A welding torch sits in a clamp beside a robot's round collision sensor. This part joins the two and sets the torch's angle.

Datum: the centre of the sensor's flat; x forward, y across, z outward.

- Sensor: the flat is 37 mm long in x, between shoulders, and 28.4 mm wide. M6 threads, 12 mm deep, at x = ±8; 4 mm dowels at y = ±10.
- Clamp: its flat foot lies 36.4 mm out at the centre and slopes 11° down toward the front. M5 screws come through it at x = 0.2, y = ±7.5; 4 mm dowels at x/y = -13.5/-9 and 7.6/9.
- A replaced torch must return to its taught point.
- Load: 50 N at the nozzle, 280 mm ahead, before the sensor trips.
- Heat and spatter.
- 300 a year.

Two seats at 11° to each other, both with dowels, call for a solid milled block. I take 6061 bar, 36 × 28 mm, which just fits the sensor's flat. The sloping top is cut on an angle plate and leaves the block 40 mm high at the rear and 33 mm at the front.

The M6 screws go in from the top before the clamp covers them. Their heads sink into 11 mm counterbores down to 20 mm above the sensor, so 30 mm screws reach 10 mm into its threads. The clamp's M5 threads lie between the counterbores, with at least 1.7 mm of wall.

Pushing outward at the nozzle, 50 N tips the block about its rear edge, 298 mm behind, with 14.9 N m. That pulls the front screw with about 500 N, which is little for an M6.

Under the block, one dowel has a round hole and the other a slot that points at it, so small errors in spacing don't jam. The front face has a small dimple. The block is anodised.

CAD program (FreeCAD, mm):

```python
"""Torch stem."""

import math
import FreeCAD as App
import Part
from FreeCAD import Vector

PITCH = {3: 0.5, 4: 0.7, 5: 0.8, 6: 1, 8: 1.25, 10: 1.5, 12: 1.75, 16: 2}  # ISO 261, coarse
CLEAR = {3: 3.4, 4: 4.5, 5: 5.5, 6: 6.6, 8: 9, 10: 11, 12: 13.5, 16: 18}  # ISO 273, medium, except M16, for which it has 17.5
DRILL_POINT = 140
SMALL_PIN = (4, 10)
SLOT_PLAY = (0.04, 1)  # of a dowel in its slot: across, along

NOSE_FLAT = 32
STEM_X, STEM, STEM_SPOTS, STEM_PIN_SPOTS = 121, (36, 28), [(-8, 0), (8, 0)], [(0, -10), (0, 10)]
STEM_TOP = 42
STEM_SINK = (11, 22)  # counterbore: diameter, depth
TORCH_AT = (111, 105)
TORCH_TILT = 11
CLAMP_FOOT = 34
CLAMP_SPOTS = [(17, -7.5), (17, 7.5)]  # in the torch's frame
CLAMP_PIN_SPOTS = [(3, -9), (24.5, 9)]
CLAMP_ON_STEM = App.Placement(
    Vector(TORCH_AT[0] - STEM_X, 0, TORCH_AT[1] - NOSE_FLAT),
    App.Rotation(Vector(0, 1, 0), TORCH_TILT))


def drilled(d, deep, start, way):
    """A blind hole with the drill's point beyond its depth."""
    tip = d / 2 / math.tan(math.radians(DRILL_POINT / 2))
    end = start + way * deep
    return Part.makeCylinder(d / 2, deep, start, way).fuse(Part.makeCone(d / 2, 0, tip, end, way))


def pin_seat(start, way, pin):
    """A reamed hole for half of a dowel."""
    deep = (pin[1] + 1) / 2
    return [Part.makeCylinder(pin[0] / 2, deep, start, way), drilled(pin[0] - 0.2, deep + 1, start, way)]


def tapped(d, deep, start, way):
    """A threaded hole, at its nominal diameter, and its tap drill."""
    return [Part.makeCylinder(d / 2, deep, start, way), drilled(d - PITCH[d], deep + 2.5 * PITCH[d], start, way)]


def pin_slot(spot, pin):
    """A slot for half of a dowel. It points at the pilot or pin that centres the piece, so that this dowel only clocks it."""
    x, y = spot
    r = (pin[0] + SLOT_PLAY[0]) / 2
    y0, y1 = y - SLOT_PLAY[1] / 2, y + SLOT_PLAY[1] / 2
    a, b, c, d = Vector(x + r, y0, 0), Vector(x + r, y1, 0), Vector(x - r, y1, 0), Vector(x - r, y0, 0)
    edges = [
        Part.LineSegment(a, b).toShape(),
        Part.Arc(b, Vector(x, y1 + r, 0), c).toShape(),
        Part.LineSegment(c, d).toShape(),
        Part.Arc(d, Vector(x, y0 - r, 0), a).toShape(),
    ]
    return Part.Face(Part.Wire(edges)).extrude(Vector(0, 0, (pin[1] + 1) / 2))


stem = Part.makeBox(STEM[0], STEM[1], STEM_TOP, Vector(-STEM[0] / 2, -STEM[1] / 2, 0))
stem = stem.makeFillet(3, [e for e in stem.Edges if e.BoundBox.ZLength > STEM_TOP / 2])

# the tilted face under the clamp
above = Part.makeBox(200, 100, 100, Vector(-100, -50, -CLAMP_FOOT))
stem = stem.cut(above.transformed(CLAMP_ON_STEM.toMatrix()))

tools = []
for x, y in STEM_SPOTS:
    tools.append(Part.makeCylinder(CLEAR[6] / 2, STEM_TOP, Vector(x, y, 0)))
    tools.append(Part.makeCylinder(STEM_SINK[0] / 2, STEM_SINK[1], Vector(x, y, STEM_TOP - STEM_SINK[1])))
tools += pin_seat(Vector(*STEM_PIN_SPOTS[0], 0), Vector(0, 0, 1), SMALL_PIN)
tools.append(pin_slot(STEM_PIN_SPOTS[1], SMALL_PIN))

# dimple
tools.append(drilled(4, 2, Vector(STEM[0] / 2, 0, 22), Vector(-1, 0, 0)))

# threads and pins of the clamp, square to the tilted face
down = CLAMP_ON_STEM.Rotation.multVec(Vector(0, 0, -1))
for x, y in CLAMP_SPOTS:
    tools += tapped(5, 10, CLAMP_ON_STEM.multVec(Vector(x, y, -CLAMP_FOOT)), down)
for x, y in CLAMP_PIN_SPOTS:
    tools += pin_seat(CLAMP_ON_STEM.multVec(Vector(x, y, -CLAMP_FOOT)), down, SMALL_PIN)

for tool in tools:
    stem = stem.cut(tool)

result = stem.removeSplitter()
Part.show(result)
```
